A spraying drone stands on four tubular legs that splay outward by 20° from a level frame plate. This piece joins one leg to the plate. Datum: where the leg's axis meets the plate's underside; y points outward.

Requirements:
- The leg is a carbon tube, 20 mm outside and 17 mm bore, with a 3.4 mm cross hole 24 mm from its top end, square to the splay.
- Screws come down through the plate on the line x = 0: M3 at y = -18, M4 at 5.4 and M4 at 22 mm. They reach 7, 8 and 7 mm below it.
- A hard landing pushes up with 211 N at the foot, 494 mm down the leg.
- Neighbouring frame screws and nuts leave 25 mm to either side. A 4 mm dowel stands nearer: it juts 2.1 mm below the plate at y = -12.3, 17.7 mm to one side on two of the legs and to the other side on the other two.
- A bent or broken leg must be changed without taking this piece off.
- Mud and spray; 1,200 a year.

The 20° between plate and leg is the difficulty. I turn the piece about the leg's axis, so bore and flange come off the lathe, and then mill the top face at 20° on an angle plate. Two flats bring the 54 mm flange down to 28 mm wide, since all three screws lie on one line. That passes the dowel with 1.7 mm to spare, on either side.

The material is 6061-T6. The bore is 20.1 mm and takes 35 mm of the leg. A cross hole 37 mm down the axis meets the leg's own, so one bolt holds the leg and lets it be changed. The outside is 25 mm, a wall of 2.4 mm. Just below the flange, 211 N on a 162 mm offset makes 34 N m, and on 893 mm³ that is 38 MPa.

A taper runs from the flange into the sleeve. The threads are cut square to the plate, with depth to spare for each screw.

CAD program (CadQuery, mm):

```python
"""Leg socket. The origin is where the leg's axis meets the plate's underside; z runs up the leg, 20 degrees off the plate's upright, and LEVEL turns to the plate's own axes."""

import math
import cadquery as cq

TAP_DRILL = {3: 2.5, 4: 3.3, 5: 4.2, 6: 5}
PITCH = {3: 0.5, 4: 0.7, 5: 0.8, 6: 1}
CLEAR = {3: 3.4, 4: 4.5}
BOND = 0.1  # play of the leg in its bore; it is bolted, not bonded
CLAMP_R = (90.5, 132.5)
CLAMP_BOLT_Y = 25
LEG_Y = 106
SPLAY = 20
LEG_D = 20
SOCKET_D, SOCKET_L, SOCKET_FLOOR, SOCKET_FLANGE_D, SOCKET_W, SOCKET_BOLT = 25, 48, 13, 54, 28, 37
SOCKET_SCREW_Y = (-18, (CLAMP_R[1] + CLAMP_BOLT_Y) / math.sqrt(2) - LEG_Y, 22)  # the middle one also holds an arm's clamp above the plate, which sets its place


def turned(profile):
    """Revolves (radius, z) corners about the z axis."""
    return cq.Workplane("XZ").polyline(profile).close().revolve(360, (0, 0, 0), (0, 1, 0))


def blind_thread(m, depth):
    """A tapped hole, drilled four pitches deeper than its thread."""
    core, end = TAP_DRILL[m] / 2, depth + 4 * PITCH[m]
    return turned([(0, 1), (m / 2, 1), (m / 2, -depth), (core, -depth), (core, -end), (0, -end - 0.6 * core)])


LEVEL = cq.Plane(
    origin=(0, 0, 0),
    xDir=(1, 0, 0),
    normal=(0, math.sin(math.radians(SPLAY)), math.cos(math.radians(SPLAY))),
)


def leg_socket_profile():
    flange, outside, bore = SOCKET_FLANGE_D / 2, SOCKET_D / 2, (LEG_D + BOND) / 2
    return [(0, -SOCKET_FLOOR), (bore, -SOCKET_FLOOR), (bore, 0.5 - SOCKET_L), (bore + 0.5, -SOCKET_L), (outside - 0.5, -SOCKET_L), (outside, 0.5 - SOCKET_L),
            (outside, -20), (flange, -14), (flange, 11), (0, 11)]


inner, middle, outer = SOCKET_SCREW_Y
below_plate = cq.Workplane(LEVEL).rect(SOCKET_W, 100).extrude(-100)
screws = cq.Workplane(LEVEL).workplane(offset=1).pushPoints([(0, middle), (0, outer)]).circle(2).extrude(-15)
thread = blind_thread(3, 9).translate((0, inner, 0)).rotate((0, 0, 0), (1, 0, 0), -SPLAY)
leg_bolt = cq.Workplane("YZ").center(0, -SOCKET_BOLT).circle(CLEAR[3] / 2).extrude(SOCKET_D, both=True)

result = (
    turned(leg_socket_profile())
    .intersect(below_plate)
    .cut(screws)
    .cut(thread)
    .cut(leg_bolt)
)
```
